This bracket holds one leg of a drone's removable landing gear on the flat side of its battery bay, by two M4 screws from inside, 16 mm apart in height. Taking the lower screw as datum, the deck overhangs at 42 mm, and the leg's axis passes 16.8 mm out from the face at 4 mm below and leans outward by 16° on its way down; the leg is a 20 mm carbon tube with a sprung 6 mm button centred 6.5 mm from its end, standing 12.5 mm from the axis on the outboard side, its top domed by 1 mm. Bare hands must clamp the leg from outboard anywhere in 10 mm of travel, with at least 20 mm still held, and pull it off only after pressing the button; landing pushes up with 340 N at 90 mm from the face, the free space for a clamp is to the right as seen from outboard, and 600 are needed a year.

Landing tries to pull the bracket's lower end off the bay: 340 N × 90 mm = 31 N m. I run the back up to 39 mm above the lower screw, just under the deck, so that it levers about that edge. The lower screw then sees about 580 N, easy for M4 with 8 mm of thread engaged. A gusset 16 mm wide, pocketed from both sides to an 8 mm web, joins the back to the socket.

The socket is bored 20.1 mm and 31 mm deep, so 21 mm of tube remain after the full travel. A 1.6 mm slit and two ears on the free side let an M4 wing screw close it on the tube, with the screw's head outboard.

The button runs in a slot 6.5 mm wide and 16.5 mm long, whose end stops the leg. Round the slot a scoop 1 mm deep lets the soft tip of a thumb push the button in by about 2.3 mm, past the scoop's floor 11 mm from the axis. The dome's edge must go in 1.5 mm to lie inside the bore; from there the slot's end presses the button in the rest of the way as the leg is pulled.

Leaning socket, flat back and cross holes in one stiff piece suit milling from 6061 at 600 a year.

The part in build123d (millimetres):

```python
"""Right-hand bracket. A slit socket, which the wing screw draws shut on the strut.

The origin is on the leg's axis at the socket's top, 4 mm below the lower screw; z runs up the leaning leg, and x outboard.
"""

import math
from build123d import *

PITCH = {2: 0.4, 2.5: 0.45, 3: 0.5, 4: 0.7}
TAP_DRILL = {2: 1.6, 2.5: 2.05, 3: 2.5, 4: 3.3}
CLEAR = {2: 2.4, 2.5: 2.9, 3: 3.4, 4: 4.5}
THREAD = {"block": 7.5, "keeper": 6, "wall": 6, "case": 7, "mount": 3.6, "motor": 7, "mast": 4.4, "post end": 8, "post edge": 6, "plunger": 10.5, "bracket": 9}  # depths of the blind threads
LEAD_IN = 0.5
LAMINATE = 1.5
BAY_X = 77
BAY_POST = (6.35, 25.4)
LEG_Y = (-108.5, 95)
BAY_OUT = BAY_X + BAY_POST[0] + LAMINATE
BRACKET_SCREW_Z = (274, 290)
SKID_X = 175
SKID_Z = 14.3
LEG_SPLAY = 16
LEG_D = 20
STRUT_L, SOCKET_MOUTH, SOCKET_L, SOCKET_D, SOCKET_BORE = 250, 231, 35, 24, 20.1
WING_SCREW_AT = 9.5
WING_SCREW_Y = 14
WING_SEAT = 6.5
EARS, EAR_FILLET, SLIT = (13, 18.5, 14), 6.4, (1.6, 26)  # the ears' width, reach and height, and the slit
GUSSET_W, GUSSET_TOP, GUSSET_KNEE, GUSSET_BASE, GUSSET_POCKET = 16, 313, 305, 3.2, 4
SLEEVE_D = 24.2
SOCKET_DEPTH = SLEEVE_D / 2 + STRUT_L - SOCKET_MOUTH  # at its shortest a strut stands on the socket's floor
LEG_TRAVEL = 10
LEG_BUTTON_AT = 6.5
LEG_SLOT = 6.5
FINGER_SCOOP = 1
FINGER_SCOOP_ANGLE = 30


def sin(degrees):
    return math.sin(math.radians(degrees))


def cos(degrees):
    return math.cos(math.radians(degrees))


def tan(degrees):
    return math.tan(math.radians(degrees))


def polar(radius, degrees):
    return radius * cos(degrees), radius * sin(degrees)


def outline(points, radius=0, arc=None):
    """A polygon; a third number on a corner is its own radius, and with arc its closing side bows through that point."""
    flat = [tuple(p[:2]) for p in points]
    if sum(a[0] * b[1] - a[1] * b[0] for a, b in zip(flat, flat[1:] + flat[:1])) < 0:
        flat.reverse()
    with BuildSketch() as sketch:
        if arc:
            with BuildLine():
                Polyline(*flat)
                ThreePointArc(flat[-1], arc, flat[0])
            make_face()
        else:
            Polygon(*flat, align=None)
        for p in points:
            if r := p[2] if len(p) > 2 else radius:
                fillet(sketch.vertices().sort_by_distance((p[0], p[1], 0))[0], r)
    return sketch.sketch


def near(shapes, *points):
    return [shapes.sort_by_distance(Vector(*p))[0] for p in points]


def both_sides(right):
    return right + [(-p[0], *p[1:]) for p in reversed(right)]


def turned(profile):
    """A solid of revolution about z from (radius, z) corners."""
    with BuildPart() as part:
        revolve(Plane.XZ * outline(profile), Axis.Z)
    return part.part


def drilled(d, depth, flat=False):
    """The room of a hole that goes down from z = 0 and ends in the drill's point."""
    return turned([(0, 0), (d / 2, 0), (d / 2, -depth), (0, -depth - (0 if flat else d / 2 * tan(20)))])


def tapped(m, depth):
    """A blind thread, drilled three pitches deeper."""
    core, bottom = TAP_DRILL[m] / 2, depth + 3 * PITCH[m]
    return turned([(0, 0), (m / 2, 0), (m / 2, -depth), (core, -depth), (core, -bottom), (0, -bottom - core * tan(20))])


def mouth(d, wide):
    """A 90 degree countersink or lead-in at z = 0."""
    return turned([(0, 0), (wide / 2, 0), (d / 2, (d - wide) / 2), (0, (d - wide) / 2)])


def sink(tool, way, *points):
    """Cuts a hole at each point, into a face that looks that way."""
    for point in points:
        add(Plane(origin=point, z_dir=way) * tool, mode=Mode.SUBTRACT)


LEG = [Location((s * SKID_X, y, SKID_Z), (0, 0, 90 - 90 * s)) * Rot(0, -LEG_SPLAY, 0) for s in (1, -1) for y in LEG_Y]


def spot(place, x=0, y=0, z=0):
    return list((place * Pos(x, y, z)).position)


def way(place, x, y, z):
    return list(Vector(*spot(place, x, y, z)) - place.position)


SOCKET_TOP = Vector(*spot(LEG[0], z=SOCKET_MOUTH + SOCKET_L))
SOCKET_OUT = SOCKET_TOP.X - BAY_OUT
BRACKET_BASE = Rot(0, LEG_SPLAY, 0) * Pos(-SOCKET_OUT, 0, 0)  # the face on the bay, as seen from the socket's top
BRACKET_HOLES = [spot(BRACKET_BASE, z=z - SOCKET_TOP.Z) for z in BRACKET_SCREW_Z]
LEG_SLOT_Z = [SOCKET_DEPTH - SOCKET_L - LEG_BUTTON_AT - drawn for drawn in (0, LEG_TRAVEL)]
WING_HOLE = (EARS[0] / 2, WING_SCREW_Y, WING_SCREW_AT - SOCKET_L)


def make_tube(d, bore, length):
    """A plain tube, washer or bearing ring on z = 0."""
    return turned([(bore / 2, 0), (d / 2, 0), (d / 2, length), (bore / 2, length)])


top, knee, reach = GUSSET_TOP - SOCKET_TOP.Z, GUSSET_KNEE - SOCKET_TOP.Z, polar(SOCKET_D / 2 + 0.2, LEG_SPLAY)
tip, foot, side = (SOCKET_OUT + reach[0], reach[1]), (0, -SOCKET_OUT * tan(LEG_SPLAY)), Plane(BRACKET_BASE * Plane.XZ.location)
with BuildPart() as bracket:
    with BuildSketch(side):
        add(outline([foot, tip, (GUSSET_BASE, knee, 5), (GUSSET_BASE, top), (0, top)]))
    extrude(amount=GUSSET_W / 2, both=True)
    for s in (1, -1):
        with BuildSketch(side.offset(s * GUSSET_W / 2)):
            add(outline([(GUSSET_BASE + 1, -0.5), (tip[0] - 5, tip[1] + 1.7), (GUSSET_BASE + 1, knee - 5.5)], 1.7))
        extrude(amount=-s * GUSSET_POCKET, mode=Mode.SUBTRACT)
    with BuildSketch() as socket:
        Circle(SOCKET_D / 2)
        Rectangle(*EARS[:2], align=(Align.CENTER, Align.MIN))
        fillet(near(socket.vertices(), *[(s * EARS[0] / 2, SOCKET_D / 2, 0) for s in (1, -1)]), EAR_FILLET)
    extrude(amount=-SOCKET_L)
    with Locations((0, SOCKET_D / 2, 0)):  # above the ears
        Box(SOCKET_D, EARS[1], SOCKET_L - EARS[2], align=(Align.CENTER, Align.MIN, Align.MAX), mode=Mode.SUBTRACT)
    with BuildSketch(Plane.XZ):
        with Locations((0, -SOCKET_L)):
            SlotOverall(2 * SLIT[1], SLIT[0], rotation=90)
    extrude(amount=-EARS[1], mode=Mode.SUBTRACT)
    with BuildSketch(Plane.YZ):  # the snap button's slot
        with Locations((0, sum(LEG_SLOT_Z) / 2)):
            SlotCenterToCenter(LEG_TRAVEL, LEG_SLOT, rotation=90)
    extrude(amount=SOCKET_D, mode=Mode.SUBTRACT)
    scoop = [(LEG_SLOT / 2, -FINGER_SCOOP), (LEG_SLOT / 2 + 2 * FINGER_SCOOP / tan(FINGER_SCOOP_ANGLE), FINGER_SCOOP)]
    sink(turned([(0, -FINGER_SCOOP), *scoop, (0, FINGER_SCOOP)]), (1, 0, 0), *[(SOCKET_D / 2, 0, z) for z in LEG_SLOT_Z])
    with BuildSketch(Plane((SOCKET_D / 2, 0, LEG_SLOT_Z[1]), x_dir=(0, -1, 0), z_dir=(0, 0, 1))):  # the scoop between its two round ends
        add(outline(both_sides(scoop)))
    extrude(amount=LEG_TRAVEL, mode=Mode.SUBTRACT)
    for tool in (drilled(SOCKET_BORE, SOCKET_DEPTH, flat=True), mouth(LEG_D, LEG_D + 2 * LEAD_IN)):
        sink(tool, (0, 0, -1), (0, 0, -SOCKET_L))
    for tool in (drilled(CLEAR[4], EARS[0] / 2, flat=True), drilled(4, EARS[0] + 1)):
        sink(tool, (1, 0, 0), WING_HOLE)
    sink(make_tube(WING_SEAT, 0, 3), (1, 0, 0), WING_HOLE)
    sink(tapped(4, THREAD["bracket"]), way(BRACKET_BASE, -1, 0, 0), *BRACKET_HOLES)

result = bracket.part
```
